All lines enter a robot arm through this cover on its cast base, over an opening of 220 x 104 mm centred at (0, 82) on a milled face with M5 threads at x = −122, 0, 122 and z = 20, 144 (mm from the base's middle and sole). Outside it takes a power connector at (38, 112), cut-out 112 x 35, M4 screws 130 x 32 apart; a signal connector at (60, 50), cut-out 65 x 35, screws 83 x 32 apart; an M12 air union at (−20, 50) and an M6 earth stud at (−62, 134). Inside it holds a battery at (−66, 52) by two M4 screws 52 apart, and a circuit board at (−62, 102) on four points 60 x 34 apart; plugs are pulled by hand amid coolant spray, and 40 are needed a year.

Everything is mounted on one flat plate, so the lines can be plugged and tested on the bench before it closes the base. It is laser-cut S235, 270 x 144 mm, and overlaps the opening by 25 mm at the sides and 20 mm above and below, enough for liquid gasket and the six screws.

Steel is chosen over aluminium because the earth stud can be welded straight on. The thickness of 5 mm gives the M4 screws of connectors and battery more than one diameter of thread in the plate itself, so these need no nuts behind it.

A web of 27 mm remains between the two connector cut-outs, which keeps the plate stiff when a plug is pulled. The board's four standoffs clinch into 4.2 mm holes, and the air union has a 12.4 mm hole. The battery's two M4 threads and the bores of the four standoffs run right through to the sprayed side; 5 mm is too thin for a blind M4 thread one diameter deep. Left open, they would let coolant seep in at six places. So once battery and board are screwed on, and before the power connector's flange covers half of one bore, all six are filled from outside with oil-proof liquid gasket and wiped flush. The battery's two are filled again whenever it is changed. Edges are tumbled before coating.

CAD program (CadQuery, mm):

```python
"""Connector plate, drawn flat: its x and y are the base's x and z, from the base's middle and sole; z = 0 is its outer face, and z = 5 lies on the base."""

import cadquery as cq

CLEAR = {3: 3.4, 4: 4.5, 5: 5.5, 6: 6.6, 8: 9, 10: 11, 16: 18}


def grid(us, vs):
    return [(u, v) for u in us for v in vs]


def moved(points, du, dv):
    return [(u + du, v + dv) for u, v in points]


# this plate is tumbled, and drawn with sharp edges
AIR_D = 12
THREAD_PLAY = 0.4
PORT_SCREWS = grid((-122, 0, 122), (20, 144))
PORT_PLATE = (270, 144)
PORT_WALL = 5
PORT_Z = 82
# at, window, screws
SOCKETS = [((38, 112), (112, 35), grid((-65, 65), (-16, 16))), ((60, 50), (65, 35), grid((-41.5, 41.5), (-16, 16)))]
BASE_AIR = (-20, 50)
BATTERY_AT, BATTERY_SCREWS = (-66, 52), [(-26, 0), (26, 0)]
PCB_AT = (-62, 102)
PCB_SCREWS = grid((-30, 30), (-17, 17))


def plate(centre, w, h, r, thickness):
    return cq.Workplane("XY").center(*centre).rect(w, h).extrude(thickness).edges("|Z").fillet(r)


PORT_TAPS = [p for at, window, screws in SOCKETS for p in moved(screws, *at)] + moved(BATTERY_SCREWS, *BATTERY_AT)
STANDOFF_HOLES = moved(PCB_SCREWS, *PCB_AT)  # the board's standoffs clinch into them, and aren't drawn here; their bores and the battery's threads are filled from outside with liquid gasket

body = plate((0, PORT_Z), *PORT_PLATE, 8, PORT_WALL)
for at, window, screws in SOCKETS:
    body = body.cut(plate(at, *window, 3, PORT_WALL))

result = (
    body.faces(">Z").workplane(origin=(0, 0, PORT_WALL))
    .pushPoints(PORT_SCREWS).hole(CLEAR[5])
    .pushPoints([BASE_AIR]).hole(AIR_D + THREAD_PLAY)
    .pushPoints(STANDOFF_HOLES).hole(4.2)
    .pushPoints(PORT_TAPS).hole(4)
)
```
